The flat aluminium roof of a motor box has an opening of 160 x 180 mm, through which the slack of a moving cable may rise to 15 mm above the roof. This part covers the opening for good and keeps rain and dust out. It carries no load beyond a hand leaning on it, and eight are made a year.

A shallow lid, folded from 2 mm 5052 sheet, does the job and can be welded to an aluminium roof. At eight a year a pressed cover would not pay for its die.

It measures 180 x 200 mm outside, so its edges land 10 mm beyond the opening on every side and leave room for a weld on sound metal. The sides are 22 mm high, which gives 20 mm inside and clears the cable's 15 mm. All four fold down from one laser-cut blank, and the narrow seams at the corners are closed when the hood is welded on. A permanent joint needs no gasket and no screws. The hood is coated together with the box.

The part in FreeCAD (millimetres):

```python
"""Box hood."""

import math
import FreeCAD as App
import Part
from FreeCAD import Vector

SHEET, BEND_R = 2, 2
HOOD = (180, 200, 22)
UP = Vector(0, 0, 1)
DOWN = Vector(0, 0, -1)


def polygon_face(points):
    return Part.Face(Part.makePolygon(points + points[:1]))


def fold(outline, flanges, angle=90, t=SHEET, r=BEND_R, gap=0.25):
    """A sheet with its outside on z = 0, and flanges {edge: length} folded down from its outline, which runs anticlockwise."""
    corners, count, a = [Vector(*p) for p in outline], len(outline), math.radians(angle)
    ways = [(corners[(k + 1) % count] - corners[k]).normalize() for k in range(count)]
    setback = (r + t) * math.tan(a / 2)
    backs = [setback if k in flanges else 0 for k in range(count)]
    turns = [ways[k - 1].getAngle(ways[k]) for k in range(count)]
    flat = [corners[k] + (ways[k] * backs[k - 1] - ways[k - 1] * backs[k]) * (1 / math.sin(turns[k])) for k in range(count)]
    base = polygon_face(flat).extrude(DOWN * t)

    def reach(n, corner, h):
        if n % count not in flanges:
            return 0
        return (r * math.sin(a) + h * math.cos(a)) * math.tan(turns[corner % count] / 2) - gap

    parts = []
    for k, length in flanges.items():
        start, end, out = flat[k], flat[(k + 1) % count], ways[k].cross(UP)
        hinge = start + DOWN * (r + t)
        edge = polygon_face([start, end, end + DOWN * t, start + DOWN * t])
        parts.append(edge.revolve(hinge, ways[k], angle))
        normal, down = out * math.sin(a) + UP * math.cos(a), out * math.cos(a) - UP * math.sin(a)
        ends = [(-reach(k - 1, k, h), (end - start).Length + reach(k + 1, k + 1, h), h) for h in (0, length - setback)]
        leaf = [(ends[0][0], 0), (ends[0][1], 0), (ends[1][1], ends[1][2]), (ends[1][0], ends[1][2])]
        parts.append(polygon_face([hinge + normal * r + ways[k] * s + down * h for s, h in leaf]).extrude(normal * t))
    return base.fuse(parts).removeSplitter()


def make_box_hood():
    x, y, height = HOOD[0] / 2, HOOD[1] / 2, HOOD[2]
    return fold([(-x, -y), (x, -y), (x, y), (-x, y)], dict.fromkeys(range(4), height))


result = make_box_hood()
Part.show(result)
```
